In a roller pump this hinged arm presses the tube onto the rollers. In mm from the rotor's axis; z from the deck.
- Rollers: four at 90°, outer path radius 23. Tube: 3.2, walls 0.8, at z 10. Loaded gap 1.2–1.4, including 0.2 play; one roller always sealing.
- Pivot post: 4.2 diameter, 14 high, at (−34, 6).
- Stop posts, 4.2: closed (40, 19.9); open (−6.9, 43.4), 4 high, reached at 11.5°.
- Spring: 10 outside, 8 inside, axis x 36, z 8.5, from y 49.6; 24 long at 16.5 N.
- Tube enters along the tangent at 60°; a 7 mm collar on it, 20 before that point, must be held.
- Lifting prong: x from 23.5, top edge y 4.5, z 0–1.5, moves 9.3 in +y.
- Pump cap: radius 29, from z 14.5.
- Methanol drops; 3,000 a year.

The arm has to hold a 1.3 mm gap, so stiffness rules. I choose PBT with 30% glass, moulded as upright ribs on a thin flange.

The race spans 60° to 160°, 10° more than the roller spacing, so one roller always seals. Its radius is about 24.1 mm at the tube, which leaves 1.1 mm plus the play.

The spring's lever is 70 mm and the tube's at most 34.5, so the arm holds at least 16.5 × 70/34.5 ≈ 33 N before leaving its stop. The 4 mm race wall alone, taken as a straight 70 mm beam, would bend about 0.4 mm. The 2.5 mm flange, reaching 7 mm beyond it, makes the section some seven times stiffer.

A notched rib takes the tube and holds its collar; the prong lifts the same rib. A small tongue centres the spring. The flange stops short of it, so the lower mould half reaches under it without a slide. A rib that narrowed upward all over would lean the wrong way for that half below the tongue, by 5.5 × tan 0.5° ≈ 0.05 mm, and would drag. So a 5 mm wide strip of its face is cut back there and leans 0.5° the other way, from y 25.4 at its foot to 25.45 under the tongue. The spring bears on the face around it. Height is 13.6 mm, 0.9 mm below the cap.

The part in build123d (millimetres):

```python
"""Pump arm."""

from math import cos, radians, sin, tan
from build123d import *

def polar(r, angle):
    return r * cos(radians(angle)), r * sin(radians(angle))


DRAFT = 1
DECK = 160
TUBE_D = 3.2
TUBE_Z = 170
ROLLER_D = 10
ROLLER_CIRCLE = 18
RACE_R = ROLLER_CIRCLE + ROLLER_D / 2 + 1.1  # with the play of roller and pivot, the tube closes to 0.8 of two walls
WRAP = (60, 160)
ARM_WALL = 4
ARM_FLANGE = 11
ARM_H = 13.6
PIVOT, HANDLE_Y, SPRING_X, SPRING_Z = (-34, 6), 22, 36, 168.5
PIVOT_BORE = 4.4
TONGUE = (SPRING_X - 2, SPRING_X + 2), (HANDLE_Y + 3, HANDLE_Y + 8), (SPRING_Z - DECK - 3, SPRING_Z - DECK + 3)  # locates the spring
CUFF_AT = 20
SUB = Mode.SUBTRACT


def at_z(z):
    return Plane.XY.offset(z)


def lean(height, angle=DRAFT):
    return height * tan(radians(angle))


def rect(u, v, radius=0):
    """A rectangle from u[0] to u[1] and from v[0] to v[1]."""
    with BuildSketch() as s:
        with Locations((sum(u) / 2, sum(v) / 2)):
            Rectangle(abs(u[1] - u[0]), abs(v[1] - v[0]))
        if radius:
            fillet(s.vertices(), radius)
    return s.sketch


def block(x, y, z, mode=Mode.ADD, radius=0, taper=0):
    """Feature: a block that runs from z[0] to z[1] and narrows by taper on its way."""
    extrude(at_z(z[0]) * rect(x, y, radius), z[1] - z[0], taper=taper, mode=mode)


def turned(outline, bore=0):
    with BuildPart() as p:
        with BuildSketch(Plane.XZ):
            Polygon((bore / 2, outline[0][1]), *outline, (bore / 2, outline[-1][1]), align=None)
        revolve(axis=Axis.Z)
    return p.part


def pegs(plane, points, d, height, taper=0, mode=Mode.ADD):
    """Feature: round bosses that stand on the plane and narrow by taper."""
    peg = turned([(d / 2, 0), (d / 2 - lean(abs(height), taper), height)])
    add([plane * Pos(*point) * peg for point in points], mode=mode)


def holes(plane, points, d, depth, taper=0):
    pegs(plane, points, d, depth, taper, SUB)


def on_entry(along, out=0):
    """A place beside the straight on which the tube runs into the pump."""
    return Vector(polar(RACE_R - TUBE_D / 2 + out, WRAP[0])) + Vector(polar(along, WRAP[0] - 90))


def band(inner, outer):
    with BuildSketch() as s:
        Circle(outer)
        Circle(inner, mode=SUB)
        Polygon((0, 0), polar(90, WRAP[0]), polar(90, WRAP[1]), align=None, mode=Mode.INTERSECT)
    return s.sketch

def web(start, end):
    with BuildSketch() as s:
        SlotCenterPoint((Vector(start) + Vector(end)) / 2, end, ARM_WALL - 0.4)
    return s.sketch

handle = HANDLE_Y + ARM_WALL / 2 - 0.2
with BuildPart() as p:
    for wall in (band(RACE_R - 0.1, RACE_R + ARM_WALL), web((12.5, handle), (SPRING_X + 5.5, handle)), web(PIVOT, polar(RACE_R + 2.4, WRAP[1] - 8)),
                 web(on_entry(CUFF_AT - 1.8, -3), on_entry(CUFF_AT - 1.8, 15))):
        extrude(wall, ARM_H, taper=0.5)
    pegs(Plane.XY, [PIVOT], 10, ARM_H, 0.5)
    with BuildSketch():  # the flange that stiffens it
        add(band(RACE_R + 1, RACE_R + ARM_FLANGE))
        Polygon(on_entry(3, 3), on_entry(CUFF_AT - 2, 3), (SPRING_X - 2, handle), (15, handle + 6), align=None)
    extrude(amount=2.5)
    holes(Plane.XY, [PIVOT], PIVOT_BORE + 0.2, ARM_H, 0.5)
    with BuildSketch(at_z(TUBE_Z - DECK - TUBE_D / 2)):  # the notch for the tube, whose cuff bears on this web
        with Locations(Location(on_entry(CUFF_AT), WRAP[0])):
            Rectangle(TUBE_D + 0.2, 12)
    extrude(amount=10, taper=-DRAFT, mode=SUB)
    block((SPRING_X - 2.5, SPRING_X + 2.5), (HANDLE_Y + 3.4, HANDLE_Y + 8), (0, TONGUE[2][0]), SUB, taper=0.5)  # below the tongue the rib has its draft toward the lower mould half
    block(*TONGUE, taper=DRAFT)

result = p.part
```
